- Drives and carries the rope drum of a crane hoist, at 24 rpm.
- Positions are from the drum's middle; the gearbox is on the plus side.
- Drum hubs: bore 45.05 mm, 90 mm long, centred at ±212 mm, each with a keyway for a 14 × 9 mm key.
- Bearings: bore 45 mm, from 257 to 285 mm on both sides, against the hubs.
- Gearbox: hollow shaft, bore 45 mm, from 365 to 585 mm. It needs a little end play and has no other axial hold.
- Encoder: a 12 mm bore that starts at -306 mm. A cap with a 24 mm hole begins at -293 mm.
- Load: 4.65 kN of rope pull at each hub and 930 Nm; 2,200 Nm at peak. The gearbox's torque arm then also pushes the shaft sideways with 14.7 kN, in the plane at 344 mm.
- One for each crane, 12 a year.

Torque and bending meet at the circlip groove outside the gearbox-side bearing, where 42.5 mm is left. At the peak, 2,200 Nm / 15,070 mm³ gives 146 MPa of shear, and the arm's 14.7 kN × 59 mm gives 115 MPa of bending. 42CrMo4 takes both with the notch.

Between ±286 mm the shaft is 45.02 mm, tight in the bearings and free in the hubs. Beyond, it drops to 44.97 mm so that the gearbox slides on. The gearbox bore equals the shaft's, so no shoulder can stop it. Two circlip grooves 220.5 mm apart hold it with 0.5 mm of play.

Its keyway is 140 mm long. At 930 Nm the key carries 41 kN on 126 × 3.5 mm, or 94 MPa. The hubs don't share the torque evenly: the shaft twists between them, so the gearbox-side hub takes most of it and must be able to take it all. A 70 mm key would bear on 56 × 3.5 mm, with 211 MPa at 930 Nm and 499 MPa at the peak, far above the 315 MPa or so at which the S355 hub yields. So this keyway is 140 mm long too, from 107 to 247 mm, and the peak gives 222 MPa on average. The key bears hardest at its gearbox end, where the hub may bed in a little; its whole flank would yield only at 3,100 Nm.

A 90 mm hub would cover just 80 mm of this key. The drum's designer is therefore asked for a 160 mm hub on the gearbox side, inward from the bearing, from 97 to 257 mm; the drum is hollow there. The other hub stays 90 mm long, with a 70 mm keyway in the shaft.

At the other end the thick part stops at -292 mm, just before the cap, and a 12 mm stub runs on to -326 mm for the encoder. All of it is turned, then the keyways are milled.

The part in FreeCAD (millimetres):

```python
"""Drum shaft."""

import FreeCAD as App
import Part
from FreeCAD import Vector

BOTH = (-1, 1)
KEY = {45: (14, 9, 5.5)}  # DIN 6885: width, height, depth in the shaft
STUB_KEY_L = {45: 140}
CIRCLIP = {45: (42.5, 1.75)}  # DIN 471: groove, thickness
PRESS = 0.02
SLIP = 0.03
AXLE_D, AXLE_END, AXLE_KEY_L = 45, 7, 70
BEARING = (AXLE_D, 85, 28)
HOUSING_T = 18
SPIGOT_L = 18
BEARING_OUT = BEARING[2] - SPIGOT_L  # the bearing's outer face, from that of the plate that holds it
CAP_T = 5
GEAR_OUT = 90
GEAR_PLAY = 0.5
HOIST_DRIVE = (125, 220, 216, 280, 45, 60)
DRUM_HUB_L = 90
PEDESTAL_OUT = 275
DRUM_KEY_AT = PEDESTAL_OUT - SPIGOT_L - DRUM_HUB_L / 2
DRIVEN_HUB_L, DRIVEN_KEY_L = 160, 140  # on the gearbox's side, where one hub must be able to take all the torque
DRIVEN_KEY_AT = PEDESTAL_OUT - SPIGOT_L - DRIVEN_HUB_L / 2
ENCODER_SHAFT = 12
ENCODER_GAP = 8


def key_seat(d, z, length):
    """A round-ended keyway on a shaft's +x side."""
    width, height, depth = KEY[d]
    x, r = d / 2 - depth, width / 2
    low, high = z - length / 2 + r, z + length / 2 - r
    slot = Part.Wire([
        Part.LineSegment(Vector(x, r, low), Vector(x, r, high)).toShape(),
        Part.Arc(Vector(x, r, high), Vector(x, 0, high + r), Vector(x, -r, high)).toShape(),
        Part.LineSegment(Vector(x, -r, high), Vector(x, -r, low)).toShape(),
        Part.Arc(Vector(x, -r, low), Vector(x, 0, low - r), Vector(x, r, low)).toShape(),
    ])
    return Part.Face(slot).extrude(Vector(height, 0, 0))


def clip_groove(d, z, way=1):
    """A circlip's groove, from the face z that the clip holds."""
    root, width = CIRCLIP[d][0] / 2, way * (CIRCLIP[d][1] + 0.1)
    section = half_section((root, z), (d, z), (d, z + width), (root, z + width))
    return section.revolve(Vector(0, 0, 0), Vector(0, 0, 1), 360)


def half_section(*corners):
    """The section of a turned piece through (r, z), or (r, z, chamfer)."""
    points = []
    for k, corner in enumerate(corners):
        here = Vector(corner[0], 0, corner[1])
        if len(corner) > 2:
            for n in (corners[k - 1], corners[(k + 1) % len(corners)]):
                points.append(here + (Vector(n[0], 0, n[1]) - here).normalize() * corner[2])
        else:
            points.append(here)
    return Part.Face(Part.makePolygon(points + [points[0]]))


def shaft_end(face, way, drive=None):
    """The corners of a shaft beyond a bearing, whose plate has its outer face at face: plain, or with a drive's stub."""
    clip, r = face + BEARING_OUT, (AXLE_D - SLIP) / 2
    end = clip + AXLE_END
    if drive:
        end = face + GEAR_OUT + drive[1] + AXLE_END
    corners = [((AXLE_D + PRESS) / 2, clip + 1), (r, clip + 1), (r, end, 1), (0, end)]
    return [(r, way * z, *edge) for r, z, *edge in corners][::way]


def stub_cuts(face, drive):
    return [
        key_seat(drive[4], face + GEAR_OUT + drive[1] / 2, STUB_KEY_L[drive[4]]),
        clip_groove(drive[4], face + GEAR_OUT + drive[1]),
        # a stub without a shoulder holds its gearbox between two circlips
        clip_groove(AXLE_D, face + GEAR_OUT - GEAR_PLAY, -1),
    ]


def make_drum_shaft():
    centre, *far = shaft_end(PEDESTAL_OUT, -1)
    stub, tip = (ENCODER_SHAFT - SLIP) / 2, -PEDESTAL_OUT - HOUSING_T - CAP_T - ENCODER_GAP - 20
    section = half_section((0, tip), (stub, tip, 0.5), (stub, centre[1]), *far, *shaft_end(PEDESTAL_OUT, 1, HOIST_DRIVE))
    piece = section.revolve(Vector(0, 0, 0), Vector(0, 0, 1), 360)
    cuts = [clip_groove(AXLE_D, s * (PEDESTAL_OUT + BEARING_OUT), s) for s in BOTH]
    cuts.append(key_seat(AXLE_D, -DRUM_KEY_AT, AXLE_KEY_L))
    cuts.append(key_seat(AXLE_D, DRIVEN_KEY_AT, DRIVEN_KEY_L))
    cuts += stub_cuts(PEDESTAL_OUT, HOIST_DRIVE)
    for cut in cuts:
        piece = piece.cut(cut)
    return piece.removeSplitter()


result = make_drum_shaft()
Part.show(result)
```
